Each side of a robot's upper arm is an open tray, and this part closes it; an arm has two sides, mirror images of each other, so 1,200 are needed a year, and the budget allows one simple tool without slides. The tray's rim is the datum plane: its outline is a 57 mm radius round the shoulder axis and a 43 mm radius round the elbow axis, 250 mm further along, joined by flanks 43 mm either side of the centre line, which run into the 57 mm arc through hollow blends of 32 mm radius, and M3 standoffs end 15 mm above the rim at 33 mm along, ±33.5 across, and at 207 along, ±35 across. On one side a brake stands up to 22 mm above the rim, within 24 mm of the shoulder axis; on the other a cable bundle winds and unwinds against the inside of the cover.

Two mirrored sides would normally mean two covers. The outline and the standoffs are symmetrical about the arm's centre line, so I keep every feature symmetrical too, and one moulding fits both sides from one tool.

It is an ABS shell, 28 mm high. With a 3 mm wall that leaves about 25 mm inside at the centre line, and 1.7 mm over the brake's outer edge, where the crown is lower. The 3 mm also gives the gliding cables something to wear on.

All features draw in one direction, so a plain two-plate mould will do. The side walls have 2° of draft. The top is crowned by 4 mm, which stiffens a cover about 350 mm long, and slopes down at its ends.

Screws go down four wells to the standoffs, with 3 mm of plastic under each head. The two bosses near the elbow stand close to the side walls and are joined to them. The rim lies 0.3 mm inside the casting's outline, so a small mismatch does not stick out.

CAD program (CadQuery, mm):

```python
"""Arm cover."""

import math
import cadquery as cq

UPPER_ARM = 250
DRAFT = 1.2
LEAN = math.tan(math.radians(DRAFT))
COVER_WALL = 2.2
ARM_COVER_WALL = 3  # the harness glides on the long covers
HUB_R, ARM_Z, ARM_BLEND = 57, 43, 32
HIGH, CROWN, BEVEL, SEAT = 28, 4, 23, 15
FLAT = ((31, 59), (229, 43))
SCREWS = [(x, side * z) for x, z in ((33, 33.5), (207, 35)) for side in (1, -1)]
SCREW_FLOOR = 3


def polar(r, angle):
    return r * math.cos(math.radians(angle)), r * math.sin(math.radians(angle))


def hull(x0, r0, x1, r1, z):
    """Two circles on the X axis with their tangents."""
    angle = math.degrees(math.acos((r0 - r1) / (x1 - x0)))
    (a, b), (c, d) = polar(r0, angle), polar(r1, angle)
    return (
        cq.Workplane("XY", origin=(0, 0, z))
        .moveTo(x0 + a, b)
        .threePointArc((x0 - r0, 0), (x0 + a, -b))
        .lineTo(x1 + c, -d)
        .threePointArc((x1 + r1, 0), (x1 + c, d))
        .close()
    )


def arm_outline(wall=0):
    r, h = HUB_R - wall, ARM_Z - wall
    # centre of the blend between hub and arm
    reach, blend_y = HUB_R + ARM_BLEND, ARM_Z + ARM_BLEND
    blend_x = math.sqrt(reach ** 2 - blend_y ** 2)
    hub_x, hub_y = blend_x * r / reach, blend_y * r / reach
    return (
        cq.Workplane("XY")
        .moveTo(blend_x, -h)
        .lineTo(UPPER_ARM, -h)
        .threePointArc((UPPER_ARM + h, 0), (UPPER_ARM, h))
        .lineTo(blend_x, h)
        .tangentArcPoint((hub_x, hub_y), relative=False)
        .threePointArc((-r, 0), (hub_x, -hub_y))
        .tangentArcPoint((blend_x, -h), relative=False)
        .close()
    )


def arm_cover_body(wall=0):
    """Drafted sides under a face that is crowned across and bevelled at its ends."""
    crown_r = (ARM_Z ** 2 + CROWN ** 2) / (2 * CROWN)
    (x0, r0), (x1, r1) = FLAT
    top, run = HIGH - wall / math.cos(math.radians(BEVEL)), 1 / math.tan(math.radians(BEVEL))
    crown = cq.Workplane("YZ", origin=(-100, 0, HIGH - crown_r)).circle(crown_r - wall).extrude(500)
    bevel = hull(x0, r0 + (top + 1) * run, x1, r1 + (top + 1) * run, -1).extrude(HIGH + 3, taper=90 - BEVEL)
    return (
        arm_outline(wall + 0.3)
        .extrude(HIGH + 1, taper=2)
        .intersect(crown)
        .intersect(bevel)
        # the upper edges of the sides
        .faces().filter(lambda f: abs(f.normalAt().z) < 0.1)
        .edges().filter(lambda e: e.BoundingBox().zmin > 1)
        .fillet(3.2 - wall if wall <= COVER_WALL else 1.4)
    )


bosses = cq.Workplane("XY", origin=(0, 0, SEAT)).pushPoints(SCREWS).circle(4.6).extrude(25, taper=-1.5)
for x, y in SCREWS[2:]:  # these two stand close to the wall and are joined to it
    bosses = bosses.union(
        cq.Workplane("XY", origin=(x, y + math.copysign(2.6, y), SEAT))
        .slot2D(14, 9, 90)
        .extrude(25, taper=-1.5)
    )
bosses = bosses.intersect(arm_cover_body(COVER_WALL / 2))

well = (
    cq.Workplane("XZ")
    .polyline([
        (0, SEAT),
        (1.7, SEAT),
        (1.7 + SCREW_FLOOR * LEAN / 2, SEAT + SCREW_FLOOR),
        (3.05, SEAT + SCREW_FLOOR),
        (3.5, SEAT + 25),
        (0, SEAT + 25),
    ])
    .close()
    .revolve(360, (0, 0), (0, 1))
)

cover = arm_cover_body().cut(arm_cover_body(ARM_COVER_WALL)).union(bosses)
for x, y in SCREWS:
    cover = cover.cut(well.translate((x, y, 0)))

result = cover
```
